The last gear of a sealed derailleur drive turns a crank outside the casing, through 84 degrees in use and 95 at the widest adjustment. Datum: the inner face of the casing's front bearing. Ahead of it lie an O-ring (5.5 × 1 mm) in a 7.1 mm seat for 1.35 mm, a 5.55 mm bore up to 6.3 mm, and the crank from 6.45 to 9.45 mm, whose hole has two flats 3.66 mm apart and which an M2 screw with a 5 mm washer holds from the front. Behind it, a pinion (10 teeth, module 0.4, shift +0.3, 12.0 mm away) reaches from 0.15 to 3.55 mm. A larger wheel follows and passes 3.0 mm from the axis. The rear bearing, 4.55 mm, lies from 12.85 to 17.35 mm, where a sensor reads a 3 × 2 mm magnet on the shaft's end. At rest the crank points 23 degrees below the pinion, and it swings upward. Ribs in the casing, 108 degrees below the pinion and 102 above it, stop the gear at rest and after 95 degrees. Torque reaches 800 N mm; 60,000 a year.

A pinion 12 mm away calls for 50 teeth, but the swing uses less than a third of a turn. A sector of 115 degrees is enough for 95 degrees and the mesh at both ends, and it saves room and weight. Its straight ends meet the casing's ribs. A window between hub and rim lightens it further.

Sector and shaft are one piece of 420 stainless: metal injection moulded, tapped, hardened, then ground on journals, cone and flats. With 800 N mm, each tooth carries about 80 N over 3 mm of width.

The front journal is 5.47 mm, to fill the O-ring. Ahead of it the shaft drops to 4.97 mm over a 17 degree cone. The crank's end thus passes through the ring without touching it, and the cone opens the ring gently.

Two flats 3.6 mm apart drive the crank. The shaft ends 0.15 mm short of the crank's front, so the screw clamps the crank and not the shaft. Behind the sector 4.47 mm clears the wheel, and a shallow seat centres the magnet.

The part in FreeCAD (millimetres):

```python
"""Output gear. z runs rearward along its axis, and the brief's datum lies at z = 12.85; y points up, and the pinion lies toward -x."""

from math import acos, asin, atan2, cos, degrees, dist, pi, radians, sin, tan
import FreeCAD as App
import Part
from FreeCAD import Vector


def polar(r, angle, at=(0, 0)):
    return at[0] + r * cos(radians(angle)), at[1] + r * sin(radians(angle))


def heading(p, q):
    return degrees(atan2(q[1] - p[1], q[0] - p[0]))


PLAY = 0.03
A = (0, 0)
END_PLAY = 0.15
WORM_M = 0.3
WORM_D = 5.4
WHEEL_Z = 36
MODULE, PINION_Z, MIDDLE_Z, SECTOR_Z, SHIFT, BACKLASH = 0.4, 10, 44, 50, 0.3, 0.04
MOTOR_Z = 26.3
CRANK_THREAD = 4.5
WHEEL = (10.8, MOTOR_Z - (WORM_D + WORM_M * WHEEL_Z) / 2)
MESH_1, MESH_2 = -5, -1.5  # directions from axle to axle
MIDDLE = polar(MODULE * (PINION_Z + MIDDLE_Z) / 2, MESH_1, WHEEL)
OUTPUT = polar(MODULE * (PINION_Z + SECTOR_Z) / 2, MESH_2, MIDDLE)
SECTOR_X = (13, 16)
SECTOR_FROM, SECTOR_TO = (MESH_2 + 180 + k * 360 / SECTOR_Z for k in (-1, 15))
SHAFT_D = 5.5
REAR_SHAFT_D = 4.5
CRANK_BORE = 5
SHAFT_FLATS = 3.6
SHAFT_END = 28.2
HUB_R = 4.1
MAGNET_D = 3
MAGNET_SEAT = 0.4
ARM = 21
ARM_ANGLE = -19
ARM_X = (3.4, 6.4)
CRANK = 8.5
ROD = 21.5
SEAL_CONE = (ARM_X[1] + 0.1, ARM_X[1] + 0.9)  # 17 degrees: leads the shaft into its O-ring, which the flats pass without touching


def crank_angle(lift):
    """Where the crank points when the lever outside the casing, which it moves through a rod, has swung by lift degrees from rest."""
    e = polar(ARM, ARM_ANGLE + lift)
    span = dist(OUTPUT, e)
    return heading(OUTPUT, e) % 360 - degrees(acos((CRANK**2 + span**2 - ROD**2) / (2 * CRANK * span)))


def toothed_sector(z, module, count, shift, start, end, addendum=0.9):
    """The outline of a sector with involute teeth of 20 degrees; start and end lie midway between teeth."""
    pitch = module * count / 2
    base, root, tip = pitch * cos(radians(20)), pitch + module * (shift - 1.25), pitch + module * (shift + addendum)
    involute = lambda r: tan(acos(base / r)) - acos(base / r)
    half = lambda r: degrees((pi / 2 + 2 * shift * tan(radians(20)) - BACKLASH / module) / count + involute(pitch) - involute(r))
    foot = max(base, root + 0.15)
    middle = (foot + tip) / 2
    heel = degrees(asin(foot / root * sin(radians(half(foot)))))  # parallel flanks below the foot
    gap = root * cos(radians(180 / count - heel))
    point = lambda r, angle: Vector(*polar(r, angle), z)

    centre, last = Vector(*A, z), point(gap, start)
    edges = [Part.makeLine(centre, last)]
    for k in range(round((end - start) * count / 360)):
        a = start + (k + 0.5) * 360 / count
        heel_1, heel_2 = point(root, a - heel), point(root, a + heel)
        foot_1, foot_2 = point(foot, a - half(foot)), point(foot, a + half(foot))
        middle_1, middle_2 = point(middle, a - half(middle)), point(middle, a + half(middle))
        tip_1, tip_2 = point(tip, a - half(tip)), point(tip, a + half(tip))
        edges += [
            Part.makeLine(last, heel_1),
            Part.makeLine(heel_1, foot_1),
            Part.Arc(foot_1, middle_1, tip_1).toShape(),
            Part.makeLine(tip_1, tip_2),
            Part.Arc(tip_2, middle_2, foot_2).toShape(),
            Part.makeLine(foot_2, heel_2),
        ]
        last = heel_2
    edges += [Part.makeLine(last, point(gap, end)), Part.makeLine(point(gap, end), centre)]
    return Part.Wire(edges)


def window(z, inner, outer, start, end, spoke, thickness):
    """A lightening hole between two radii and two directions, a spoke's width short of each."""
    apex = polar(spoke / sin(radians((end - start) / 2)), (start + end) / 2)
    corners = [Vector(*p, z) for p in (apex, polar(20, start, apex), polar(20, end, apex), apex)]
    wedge = Part.Face(Part.makePolygon(corners)).extrude(Vector(0, 0, thickness))
    ring = Part.makeCylinder(outer, thickness, Vector(0, 0, z)).cut(Part.makeCylinder(inner, thickness, Vector(0, 0, z)))
    hole = ring.common(wedge)
    upright = [e for e in hole.Edges if abs(e.tangentAt(e.FirstParameter).z) > 0.99]
    return hole.makeFillet(0.7, upright)


def front_journal():
    """(radius, z) from the crank's seat over the seal's cone to the sector."""
    seat, r = (CRANK_BORE - PLAY) / 2, (SHAFT_D - PLAY) / 2
    return [(seat, ARM_X[0] + END_PLAY), (seat, SEAL_CONE[0]), (r, SEAL_CONE[1]), (r, SECTOR_X[0])]


start = ARM_X[0] + END_PLAY
thickness = SECTOR_X[1] - SECTOR_X[0]

outline = toothed_sector(SECTOR_X[0], MODULE, SECTOR_Z, -SHIFT, SECTOR_FROM, SECTOR_TO)
gear = Part.Face(outline).extrude(Vector(0, 0, thickness))
gear = gear.cut(window(SECTOR_X[0], HUB_R + 0.2, 8, SECTOR_FROM, SECTOR_TO, 1.6, thickness))
hub = Part.makeCylinder(HUB_R, thickness, Vector(0, 0, SECTOR_X[0]))
gear = gear.fuse(hub).removeSplitter()

profile = [(0, start), *front_journal(), (0, SECTOR_X[0]), (0, start)]
front = Part.Face(Part.makePolygon([Vector(r, 0, z) for r, z in profile]))
front = front.revolve(Vector(0, 0, 0), Vector(0, 0, 1), 360)
rear = Part.makeCylinder((REAR_SHAFT_D - PLAY) / 2, SHAFT_END - SECTOR_X[1], Vector(0, 0, SECTOR_X[1]))
gear = gear.fuse(front).fuse(rear).removeSplitter()

# centres the magnet, well inside the bearing's bore
magnet_seat = Part.makeCylinder((MAGNET_D + 0.15) / 2, MAGNET_SEAT, Vector(0, 0, SHAFT_END - MAGNET_SEAT))

# what the two flats take from the output shaft
half = SHAFT_FLATS / 2
flats = [
    Part.makeBox(6, 3 - half, ARM_X[1], Vector(-3, y, 0)).rotated(Vector(0, 0, 0), Vector(0, 0, 1), crank_angle(0))
    for y in (half, -3)
]

thread = Part.makeCylinder(1, CRANK_THREAD, Vector(0, 0, start))

result = gear.cut(magnet_seat).cut(flats[0]).cut(flats[1]).cut(thread).removeSplitter()
Part.show(result)
```
